Design the link that carries a walking robot's leg, from the hip's yaw output to its pitch output. Datum: yaw axis at its output face; x outward, y back, z up, in mm.

- Yaw output: faces up at z 0, six M5 on a 45.5 circle, centring boss 16 × 2.
- Pitch output: faces outward at x 49, axis at z −145, eight M5 on a 65 circle, same boss.
- A bearing ring that turns with this part steadies it: flat at x 49, M5 threads at y ±34, z −67.
- The fixed hip block, radius 48.2 about the yaw axis, fills the space from z −3.5 down to the ring; its top edge has a 2 mm bevel.
- The thigh swings inside x 46.
- Load: 1,275 N upward along x −30 when standing on one leg; drive torques 160 N m in pitch, 97 in yaw.
- 80 a year, left and right alike.

The block leaves only the way over the top and down the outside, so the part is an angle, milled from one block of 7075-T6.

The side is 17 mm thick and 80 mm wide. Its middle lies 87.5 mm from the load's line, so it bends with 1,275 × 0.0875 = 112 N m. At the steady's screws about 65 mm of width remains, and the stress is about 36 MPa. Above them a pocket leaves only 5 mm of wall between two ribs 8 mm wide. The steady pushes at one level, so just above it nearly all of the bending is still there, and the pocket is the weakest section. Its modulus is about 1,065 mm³, and the full 112 N m give 105 MPa at the ribs' edges. The pitch torque adds 14 MPa, and the yaw torque at most 78 if the ribs, 72 mm apart, carry it alone. Together that is about 197 MPa; even so thick a block of 7075-T6 yields only at 300 MPa or more, so the pocket can stay.

The top is 12 mm thick with its screws sunk to a 6 mm grip. At the pitch output a 78 mm recess leaves 7 mm under the heads, which stay within the side's thickness and are reached from outside. The lower end widens to a 92 mm round.

A 6.5 mm radius fills the inside corner and passes over the block's bevel. The part is symmetric front to back, so one piece serves both hips.

The part in FreeCAD (millimetres):

```python
"""Hip yoke, in the robot's frame: the brief's datum lies at x 155, y 0, z 1007."""

import math
import FreeCAD as App
import Part
from FreeCAD import Vector

X, Y, Z = Vector(1, 0, 0), Vector(0, 1, 0), Vector(0, 0, 1)
PILOT = 0.1  # spigots that only locate
LEAD = 0.4  # lead-in chamfer
CLEAR, COUNTERBORE = 5.5, 9.5  # M5 cap screws
ALONG_X = App.Rotation(Y, Z, X, "ZXY")


def ring_of(count, pcd, z=0.0):
    """Places on a bolt circle, symmetric about both axes."""
    angles = [math.radians((k + 0.5) * 360 / count) for k in range(count)]
    return [App.Placement(Vector(pcd / 2 * math.cos(a), pcd / 2 * math.sin(a), z), App.Rotation()) for a in angles]


def belt(wheels):
    """A face that runs anticlockwise round circles (u, v, radius); it passes those of negative radius on their other side."""
    leaves, meets = [], []
    for (u0, v0, r0), (u1, v1, r1) in zip(wheels, wheels[1:] + wheels[:1]):
        out = math.atan2(v1 - v0, u1 - u0) - math.acos((r0 - r1) / math.hypot(u1 - u0, v1 - v0))
        leaves.append((Vector(u0 + r0 * math.cos(out), v0 + r0 * math.sin(out), 0), out))
        meets.append((Vector(u1 + r1 * math.cos(out), v1 + r1 * math.sin(out), 0), out))
    edges = []
    for k, (u, v, r) in enumerate(wheels):
        (start, a0), (end, a1) = meets[k - 1], leaves[k]
        if r:
            middle = a0 + math.copysign((math.copysign(1, r) * (a1 - a0)) % math.tau, r) / 2
            edges.append(Part.Arc(start, Vector(u + r * math.cos(middle), v + r * math.sin(middle), 0), end).toShape())
        edges.append(Part.LineSegment(end, meets[k][0]).toShape())
    return Part.Face(Part.Wire(edges))


def pane(u0, u1, v0, v1, r):
    """A rectangle with round corners."""
    return belt([(u0 + r, v0 + r, r), (u1 - r, v0 + r, r), (u1 - r, v1 - r, r), (u0 + r, v1 - r, r)])


def along_x(face, x0, x1):
    """A face in (y, z), extruded."""
    face.Placement = App.Placement(Vector(x0, 0, 0), ALONG_X)
    return face.extrude(X * (x1 - x0))


def along_z(face, z0, z1):
    """A face in (x, y), extruded."""
    face.Placement = App.Placement(Vector(0, 0, z0), App.Rotation())
    return face.extrude(Z * (z1 - z0))


def rod(place, d, z0, z1):
    """A cylinder along the z axis of a place."""
    return Part.makeCylinder(d / 2, z1 - z0, Vector(0, 0, z0)).transformed(place.toMatrix())


def bore(place, d, end):
    """Solids to cut a bore with, with a lead-in at its mouth."""
    lead_in = Part.makeCone(d / 2 + 1.025 * LEAD, d / 2, 1.025 * LEAD, Vector(0, 0, -LEAD / 40))
    return [lead_in.transformed(place.toMatrix()), rod(place, d, LEAD, end)]


def seats(places, grip, sink=0.0):
    """Solids to cut the clearance holes for a set of screws with, with a counterbore that reaches sink above the head's face."""
    holes = [rod(p, CLEAR, -grip - 0.01, 0.2) for p in places]
    if sink:
        holes += [rod(p, COUNTERBORE, 0, sink) for p in places]
    return holes


def output_seat(frame, count, pcd, grip, thick):
    """Solids to cut the pilot hole and screw holes with, in a link that is driven by an output flange."""
    places = [frame * p for p in ring_of(count, pcd, grip)]
    return bore(frame, BOSS_D + PILOT, thick) + seats(places, grip, max(thick - grip, 0))


def edge_at(shape, point):
    """The edge whose middle lies at a point."""
    return [e for e in shape.Edges if e.CenterOfMass.distanceToPoint(point) < 0.01]


BOSS_D = 16  # pilot on the output face
THIGH_X = 155  # yaw axis
under, half = 1007, 40
HIP_YAW = App.Placement(Vector(THIGH_X, 0, under), App.Rotation(Z, 180))
PITCH_Z, YOKE_IN, YOKE_OUT, YOKE_TOP = 862, 204, 221, 1019
HIP_PITCH = App.Placement(Vector(YOKE_IN, 0, PITCH_Z), ALONG_X)
STEADY_TOP = 944.5
STEADY_FOOT = 9.5
STEADY_GRIP = 11.5
STEADY_SCREWS = [App.Placement(Vector(YOKE_IN + STEADY_GRIP, y, STEADY_TOP - STEADY_FOOT / 2), ALONG_X) for y in (-34, 34)]
YOKE_TOP_GRIP = 6
YOKE_SIDE_GRIP = 7

top = along_z(belt([(THIGH_X, 0, 36), (YOKE_IN - 10, -half, 0), (YOKE_OUT, -half, 0), (YOKE_OUT, half, 0), (YOKE_IN - 10, half, 0)]), under, YOKE_TOP)
side = along_x(belt([(0, PITCH_Z, 46), (half + 40, 980, -40), (half, under, 0), (-half, under, 0), (-half - 40, 980, -40)]), YOKE_IN, YOKE_OUT)
yoke = top.fuse(side).removeSplitter()
yoke = yoke.makeFillet(12, edge_at(yoke, Vector(YOKE_OUT, 0, YOKE_TOP)))
yoke = yoke.makeFillet(6.5, edge_at(yoke, Vector(YOKE_IN, 0, under)))
yoke = yoke.cut(rod(HIP_PITCH, 78, YOKE_SIDE_GRIP, 20))
yoke = yoke.cut(along_x(pane(8 - half, half - 8, STEADY_TOP + 8, under - 10, 9.5), YOKE_IN, YOKE_OUT - 5))
yoke = yoke.cut(seats(STEADY_SCREWS, STEADY_GRIP, 6))
yoke = yoke.cut(output_seat(HIP_YAW, 6, 45.5, YOKE_TOP_GRIP, YOKE_TOP - under))
yoke = yoke.cut(output_seat(HIP_PITCH, 8, 65, YOKE_SIDE_GRIP, YOKE_SIDE_GRIP))

result = yoke.removeSplitter()
Part.show(result)
```
